A water tank hangs in its cabinet and is held down by two screws from below; each needs an anchor under the tank's floor, so 4,000 a year. The floor is 1.5 mm stainless steel and flat up to 167 mm to each side of its middle; the anchor must not pierce it. An M5 x 80 screw comes straight up at 152 mm, its head bearing 95 mm below the floor, into a flanged weld nut 12 mm wide and 6 mm high; a 10 mm tube round the screw is clamped against the anchor's lower face. When someone lifts the empty unit by its rim, the cabinet hangs on these screws: allow 100 N each, with jolts.

The screw's tip ends 15 mm below the floor, so the nut has to hang lower than that. A hat-shaped bracket does it: 30 mm high, with the nut welded inside on its bottom. The screw then passes right through the nut and still stays 15 mm clear of the tank.

I laser cut it from 2 mm 304 stainless, which welds to the floor without trouble, and form it over a mandrel. It is 30 mm wide, so its outer edge stops where the floor begins to curve. The channel is 34 mm across, and two 18 mm feet take the spot welds.

At 100 N the bottom bends as a 30 mm span: 750 N mm on a section weakened by the 5.5 mm hole gives about 46 MPa. The edges are tumbled, since wiring runs close by.

The model, in CadQuery:

```python
"""Tie bracket."""

import cadquery as cq

THICK = 2
M5_CLEAR = 5.5
TIE_W = 30
TIE_SPAN = 34
TIE_H = 30
TIE_FOOT = 18

inner = TIE_SPAN / 2 - THICK
outer = TIE_SPAN / 2
end = TIE_SPAN / 2 + TIE_FOOT

section = [
    (-end, 0),
    (-inner, 0),
    (-inner, THICK - TIE_H),
    (inner, THICK - TIE_H),
    (inner, 0),
    (end, 0),
    (end, -THICK),
    (outer, -THICK),
    (outer, -TIE_H),
    (-outer, -TIE_H),
    (-outer, -THICK),
    (-end, -THICK),
]

result = (
    cq.Workplane("YZ")
    .polyline(section)
    .close()
    .extrude(TIE_W / 2, both=True)
    # inside of the bends, then outside
    .edges("|X and (not (<Z or >Z or <Y or >Y))")
    .fillet(THICK)
    .edges("|X and (<Z or >Z) and (not (<Y or >Y))")
    .fillet(2 * THICK)
    .faces("<Z")
    .workplane(origin=(0, 0, 0))
    .hole(M5_CLEAR)
)
```
